Twelve of these a year fix a square battery column to the platform of a flying camera carrier. The column, 92 mm square inside, stands on the platform round the part and has a 4.5 mm hole in the middle of each side, 6 mm up. From the column's axis, the platform has 4.5 mm holes at (±22, ±37) and two cable windows, 18 x 46 mm with corners rounded 6 mm, at (±26, 0), which must stay open. A controller box stands on the part, 12 mm above the platform, with M3 nuts at (±31, ±29) and its screws coming from below. Column and batteries weigh 6 kg, centred 77 mm up, and accelerate sideways at 4.5 m/s². The place is dry under a hood.

The part is a frame that fills the column's end. It is milled from 6061-T6 plate to 91.6 mm square, 0.2 mm clear on each side; sawn tube varies, so the size follows the measured bore of each lot. Corners are rounded 3 mm.

The 70 x 48 mm window leaves both cable openings below free, but for a sliver of 0.24 mm at their outer corners, too thin to hinder a cable. It leaves 10.8 mm of metal at two sides and 21.8 mm at the others, enough for an M4 thread into each side at mid-height.

Four M4 threads go right through the 12 mm height for the platform's screws. The controller's M3 holes are counterbored from below, 6 mm wide and 3.3 mm deep, so that their heads don't lift the part off the platform.

The load is small: 6 x 4.5 x 0.077 = 2.1 N m, less than the 2.9 N m with which the column's weight holds it down on its 50 mm half-width.

CAD program (build123d, mm):

```python
"""Battery foot."""

from build123d import *

CLEARANCE = {3: 3.4, 4: 4.5, 6: 6.6}
COUNTERBORE = {3: (6, 3.3), 4: (8, 4.3)}
RAW_PLAY = 0.2
COLUMN = 100
COLUMN_WALL = 4
FOOT_H, FOOT_WINDOW, FOOT_SCREWS = 12, (70, 48), (44, 74)
BOX_SCREWS = (62, 58)
UP = (0, 0, 1)
DOWN = (0, 0, -1)
EAST = (1, 0, 0)
BOTH = (1, -1)
CENTRED_DOWN = (Align.CENTER, Align.CENTER, Align.MAX)


def grid(dx, dy):
    return [(i * dx / 2, j * dy / 2) for i in BOTH for j in BOTH]


def facing(way, *points):
    """Places at the points, with their z axis along way."""
    return [Plane(origin=p, z_dir=way).location for p in points]


def level(z, points, way=UP):
    return facing(way, *[(x, y, z) for x, y in points])


def axes(origin, x, y):
    return Plane(origin=origin, x_dir=x, z_dir=Vector(x).cross(Vector(y))).location


def bore(places, d, depth, lead_in=0):
    with Locations(*places):
        Cylinder(d / 2, depth, align=CENTRED_DOWN, mode=Mode.SUBTRACT)
        if lead_in:
            Cone(d / 2, d / 2 + lead_in, lead_in, align=CENTRED_DOWN, mode=Mode.SUBTRACT)


def counterbored(places, m, depth):
    bore(places, CLEARANCE[m], depth)
    bore(places, *COUNTERBORE[m])


BOX_HOLES = grid(*BOX_SCREWS)
COLUMN_FACES = [Rot(0, 0, a) * axes((0, -COLUMN / 2, 0), EAST, UP) for a in (0, 90, 180, 270)]
COLUMN_FOOT_HOLES = [face * Pos(0, FOOT_H / 2) for face in COLUMN_FACES]

size = COLUMN - 2 * COLUMN_WALL - 2 * RAW_PLAY
with BuildPart() as foot:
    with BuildSketch():
        RectangleRounded(size, size, 3)
        RectangleRounded(*FOOT_WINDOW, 8, mode=Mode.SUBTRACT)
    extrude(amount=FOOT_H)
    bore(level(FOOT_H, grid(*FOOT_SCREWS)), 4, FOOT_H)
    counterbored(level(0, BOX_HOLES, DOWN), 3, FOOT_H)
    bore([p * Pos(0, 0, (size - COLUMN) / 2) for p in COLUMN_FOOT_HOLES], 4, (size - FOOT_WINDOW[1]) / 2)

result = foot.part
```
